A folding camera drone has four arms and two legs that swing on plain plastic bushes between pairs of plates. We need the pin they turn on, one design for all six places.

- The plates' inner faces are 30 mm apart. The plates are 2 mm thick at the arms and 3 mm at the legs, each with a 3.4 mm hole on the pin's axis.
- Two bushes run on each pin, bore 6.0 mm and 6 mm long, one close to each plate.
- The pin must also keep the plates at their distance, and must not turn loose.
- Worst load: a hard landing on one end of a skid puts about 1.3 kN across the pin, centred 3 mm from one plate.
- Used outdoors; either plate must come off for repairs.
- 600 a year.

The pin is a plain post, 30 mm long, so its end faces space the plates. An M3 thread in each end, 8.5 mm deep, lets a screw through either plate clamp it, and either plate comes off alone. The diameter is 5.97 mm, which leaves 0.03 mm of play in the bushes.

The load sits close to one end, where the thread hollows the pin. The near plate takes nine tenths of it, so the bending is about 1,170 N x 3 mm = 3.5 N m on a section modulus of 19.6 mm³, or 180 MPa. Stainless 303 carries that, though without a large reserve, and it gives the bushes a harder face than aluminium.

The steel needs no plating outdoors, only passivating, and it turns freely from bar. Both ends have a 0.3 mm chamfer, so that the bushes slide on without being scraped.

The model, in FreeCAD:

```python
"""Pivot pin."""

import FreeCAD as App
import Part
from FreeCAD import Vector

TRIPOD = 6.35  # the camera's 1/4-20 thread, ISO 1222
PITCH = {2: 0.4, 2.5: 0.45, 3: 0.5, 4: 0.7, TRIPOD: 1.27}  # coarse threads
GAP = 30
PIN_D = 5.97
END_THREAD = 8.5
UP, DOWN = Vector(0, 0, 1), Vector(0, 0, -1)


def hole(part, origin, normal, d, depth):
    """A hole into the part, from a plane whose normal points out of it."""
    return part.cut(Part.makeCylinder(d / 2, depth, origin, normal * -1))


def tapped(part, origin, normal, d, depth):
    """A blind thread, with the tap drill going on for 1.6 pitches."""
    part = hole(part, origin, normal, d, depth)
    return hole(part, origin, normal, d - PITCH[d], depth + 1.6 * PITCH[d])


d = PIN_D
length = GAP

rod = Part.makeCylinder(d / 2, length)
rod = rod.makeChamfer(0.3, [e for e in rod.Edges if isinstance(e.Curve, Part.Circle)])
rod = tapped(rod, Vector(0, 0, length), UP, 3, END_THREAD)
rod = tapped(rod, Vector(0, 0, 0), DOWN, 3, END_THREAD)

result = rod
Part.show(result)
```
